A vertical ball screw stands on a tapered roller bearing in a greased gear case. A gear and the bearing's inner ring are pushed onto its lower end against a shoulder. I need the piece that holds this stack together from below, while the screw turns at up to 900 rpm in both directions.

Take the lower face of the inner ring as datum.
- The ring's bore is 40 mm; with its rollers and cage it is about 70 mm across at the lower face.
- The screw ends 0.5 mm above the datum, with an M12 thread 28 mm deep on its axis.
- The bearing's fixed outer ring reaches 2.25 mm below the datum and is 68 mm inside.
- A fixed cap closes the case 14.2 mm below the datum.

The weight of the mast passes through the bearing, not through this piece. 150 a year.

A plain thick washer does this. It must press on the inner ring and touch nothing that stands still. At 54 mm across it reaches 7 mm beyond the bore all round and keeps 7 mm from the fixed outer ring. Its air to the bearing's cage is still to be checked. As the screw ends 0.5 mm short, the washer bears on the ring and not on the screw.

The cap leaves 14.2 mm, too little for a washer with a cap screw's 12 mm head under it. I sink the head instead. An M12 countersunk head is 7.4 mm deep, so the washer is 10 mm thick: 2.6 mm stay under the cone, and 4.2 mm of air remain to the cap.

It is turned from C45 bar, countersunk and parted off in one chucking, then blackened.

The part in CadQuery (millimetres):

```python
"""Screw washer, drawn upside down: z = 0 is the face on the inner ring, the brief's datum, and z points down to the countersunk face."""

import cadquery as cq

CLEAR = {3: 3.4, 4: 4.5, 5: 5.5, 6: 6.6, 8: 9, 10: 11, 12: 13.5, 16: 17.5}


def countersink(body, size):
    """Clearance holes for ISO 10642 screws."""
    return body.cskHole(CLEAR[size], 2 * 1.12 * size, 90)


d = 54
size = 12
t = 10

part = cq.Workplane("XY").circle(d / 2).extrude(t)
result = countersink(part.faces(">Z").workplane(), size)
```
